A belt tensioner's plastic roller needs an axle that stands out from one side of a 2 mm steel lever. An M3 x 8 screw with a 0.5 mm washer comes through the lever to hold it. The roller has a 6 mm bore and is 12.3 mm long; its outer end has a recess 8.5 mm across and 1.1 deep. It must turn freely at about 2 turns a second, keep a little end play and not come off. A spring presses the roller on the belt with no more than 3 N. The machine works in a dry room and is made 150 times a year.

Three newtons hardly load a 6 mm axle, so fit and retention set the shape. The shank is 5.94 mm, which gives the roller 0.06 mm of play, and its end is chamfered to enter the bore.

A head of 8 x 1.5 mm sits in the roller's recess and keeps it on. From the lever to the underside of the head is 11.5 mm; the roller needs 11.2 up to its recess, so 0.3 mm of end play remains. Head and shank are one piece, so no clip can be lost.

The screw reaches 5.5 mm past the lever and washer. The M3 thread is 6.8 mm deep, so the screw clamps before it bottoms.

With the roller on, at most 0.7 mm of the head stands out, so a stud that was round all over would give no sure hold and could turn with the screw as that is tightened. The head therefore has a screwdriver slot across its outer face, 1 mm wide and 0.8 mm deep. It takes a blade 0.8 mm thick and leaves 0.7 mm of the head beneath it.

The stud is turned in one setting from 303 stainless, which cuts freely and needs no plating, then slotted with a saw, tumbled and passivated for a smooth running surface.

The part in CadQuery (millimetres):

```python
"""Roller stud."""

import cadquery as cq


def turned(profile):
    """Revolves corners (diameter, z) about the z axis."""
    return cq.Workplane("XZ").polyline([(d / 2, z) for d, z in profile]).close().revolve(360, (0, 0), (0, 1))


LEAD_IN = 0.3
SMALL_THREAD = 6.8
SMALL_HOLE = [(0, SMALL_THREAD + 1), (2.5, SMALL_THREAD + 1), (2.5, SMALL_THREAD), (3, SMALL_THREAD)]  # M3
ROLLER_STUD_L = 13
ROLLER_STUD_HEAD = (8, 1.5)
ROLLER_STUD_SLOT = (1, 0.8)  # width and depth; a screwdriver holds the stud here while its screw is tightened


def make_roller_stud():
    (d, t), (width, depth) = ROLLER_STUD_HEAD, ROLLER_STUD_SLOT
    stud = turned([(3, 0), (5.4, 0), (5.94, LEAD_IN), (5.94, ROLLER_STUD_L - t), (d, ROLLER_STUD_L - t), (d, ROLLER_STUD_L), (0, ROLLER_STUD_L), *SMALL_HOLE])
    slot = cq.Workplane("XY", origin=(0, 0, ROLLER_STUD_L)).box(d + 1, width, 2 * depth)
    return stud.cut(slot)


result = make_roller_stud()
```
